Each end of a loader bucket is closed by one of these, 3,000 a year, which also hangs the front corner from the top rail against half of a 20 kN breakout force. With x forward and z up from where the back's outer face, at 72°, meets the ground, the floor's underside is at z = 13 and ends at x = 763, resting from x = 728 on a 13 mm thick cutting edge; the back's sharp top corner is at (173, 532), and tabs 10 mm long and 6 mm thick stand out 4 mm from z = 13 at x = 100, 158, 309 and 607. A stiffening bar laps the outside, with its sloping edge at 37.5° through (815, 88) and its top at z = 523, and a 16 mm shackle pin at (308, 448) and an M14 bolt at (730, 70) pass through both.

A flat plate does this, and with no bends or countersinks the same blank fits both ends. It is 6 mm S355, laser cut.

The outline follows its welds. It stands 6 mm out behind the back wall, which leaves a land for a fillet. Along the slope it stops 6 mm inside the bar's edge, so that the step makes a weld seat. At the top it rises to 532 mm, 9 mm above the bar.

The lower edge runs at ground level and is notched over the cutting edge from x = 728. It therefore wears along with the edge before the floor touches. The rear lower corner is clipped by 26 mm, and the free corners have an 8 mm radius.

Four slots, 11 × 6.4 mm, take the tabs with a little play. The holes are 20 mm for the shackle and 16 mm for the bolt.

The part in CadQuery (millimetres):

```python
"""Side plate, lying flat: x and the origin are the brief's, y is the brief's z, and the thickness runs along z."""

from math import cos, radians, sin, tan
import cadquery as cq

SHEET = 6  # shell, rail angle and heel brace
BACK_ANGLE = 72
SLOPE = 37.5  # of the side bars and the rail's top
FLOOR_END = 763  # the floor's lap on the cutting edge ends here
TAB_L = 10
TAB_PLAY = (1, 0.4)
FLOOR_TABS, HEEL_TABS = (309, 607), (100, 158)
EDGE_X = 728
EDGE_T = 13
SIDE_T, HEIGHT, HEEL_CLIP, SIDE_R = 6, 532, 26, 8
LAND = 6  # weld seat between an edge and the piece that laps it
NOSE_X, NOSE_Z = 815, 88
LIFT_D, LIFT_AT = 20, (308, 448)
BOLT_D, BOLTS_AT = 16, [(730, 70), (782, 70)]  # clear for M14 bolts


def way(angle):
    return cq.Vector(cos(radians(angle)), sin(radians(angle)))


def on_back(z, out=0):
    """Side view: the point at height z that lies so far behind the back wall."""
    return cq.Vector(z / tan(radians(BACK_ANGLE)) - out / sin(radians(BACK_ANGLE)), z)


def on_slope(x=None, z=None, inset=0):
    """Side view: the point at x or z that lies so far inside the side bar's sloping edge."""
    start, run = cq.Vector(NOSE_X, NOSE_Z) - way(90 - SLOPE) * inset, way(-SLOPE)
    return start + run * ((x - start.x) / run.x if z is None else (z - start.y) / run.y)


outline = [
    (HEEL_CLIP, 0), (EDGE_X, 0), (EDGE_X, EDGE_T), (FLOOR_END, EDGE_T), on_slope(x=FLOOR_END, inset=LAND),
    on_slope(z=HEIGHT, inset=LAND), on_back(HEIGHT, LAND), on_back(HEEL_CLIP, LAND),
]

# all corners but those of the notch for the cutting edge are rounded
side = (
    cq.Workplane("XY")
    .polyline(outline).close()
    .extrude(SIDE_T)
    .edges("|Z")
    .filter(lambda e: e.Center().x < EDGE_X - 1 or e.Center().y > EDGE_T + 1)
    .fillet(SIDE_R)
)

openings = (
    cq.Workplane("XY")
    .pushPoints([LIFT_AT]).circle(LIFT_D / 2)
    .pushPoints(BOLTS_AT[:1]).circle(BOLT_D / 2)
    .pushPoints([(x, EDGE_T + SHEET / 2) for x in HEEL_TABS + FLOOR_TABS])
    .rect(TAB_L + TAB_PLAY[0], SHEET + TAB_PLAY[1])
    .extrude(SIDE_T)
)

result = side.cut(openings)
```
